A robot's ball-shaped head is made of a front and a back shell, in ABS 2.5 mm thick, meeting edge to edge in an upright plane. The back comes off for service by sliding straight backwards. I want pieces behind the seam that keep both edges flush when a hand presses there with up to 100 N.

Seen from the ball's centre, the shells' inside radius is 122.5 mm. Measured round the seam from the crown, on both sides, you have from 0 to 37 degrees, and again from 133 to 163. Other parts take up the rest. One shape for all four places, please: that makes 600 a year. The back must find its way on without being forced, and the painted outside must stay free of fasteners.

Each piece is a short strip of a ball, fixed to the front shell and reaching behind the back one. It covers 26 degrees, about 55 mm, which fits both the upper and the lower space, so one shape serves all four.

Its outside radius is 122.3 mm. The 0.2 mm left over is the adhesive's thickness in front and the sliding play behind. Ten millimetres lie in the front shell for the bond, and six reach past the seam, with a 1 mm chamfer on the leading edge to guide the back shell on.

If the whole 100 N lands 3 mm past the seam on one strip 2 mm thick, it bends to 300 / 37 = 8 MPa, which printed ABS bears even across its layers. ABS also bonds well to the shell. It is printed standing on its front edge, which keeps the curved face smooth and needs no support.

The part in OpenSCAD (millimetres):

```openscad
// Head lip. Bonded in the front half; the back half slides over it.

$fn = 720;

GLUE = 0.2;
BALL_R = 125;
HEAD_WALL = 2.5;
LIP_ARC = 26;
LIP_FRONT = 10;
LIP_BACK = 6;
LIP_T = 2;
CHAMFER = 1;

outer = BALL_R - HEAD_WALL - GLUE;
inner = outer - LIP_T;

function arc(r, from, to, steps = 16) =
    [for (i = [0:steps]) let (a = from + (to - from) * i / steps) r * [cos(a), sin(a)]];

// x is the distance from the revolve axis, y runs from front to back
module section() {
    chamfer_angle = CHAMFER / outer * 180 / PI;
    polygon(concat(
        arc(outer, -asin(LIP_FRONT / outer), asin(LIP_BACK / outer) - chamfer_angle),
        [[sqrt(outer * outer - LIP_BACK * LIP_BACK) - CHAMFER, LIP_BACK]],
        arc(inner, asin(LIP_BACK / inner), -asin(LIP_FRONT / inner))
    ));
}

rotate([-90, 0, 0])
    rotate([0, 0, -90 - LIP_ARC / 2])
        rotate_extrude(angle = LIP_ARC)
            section();
```
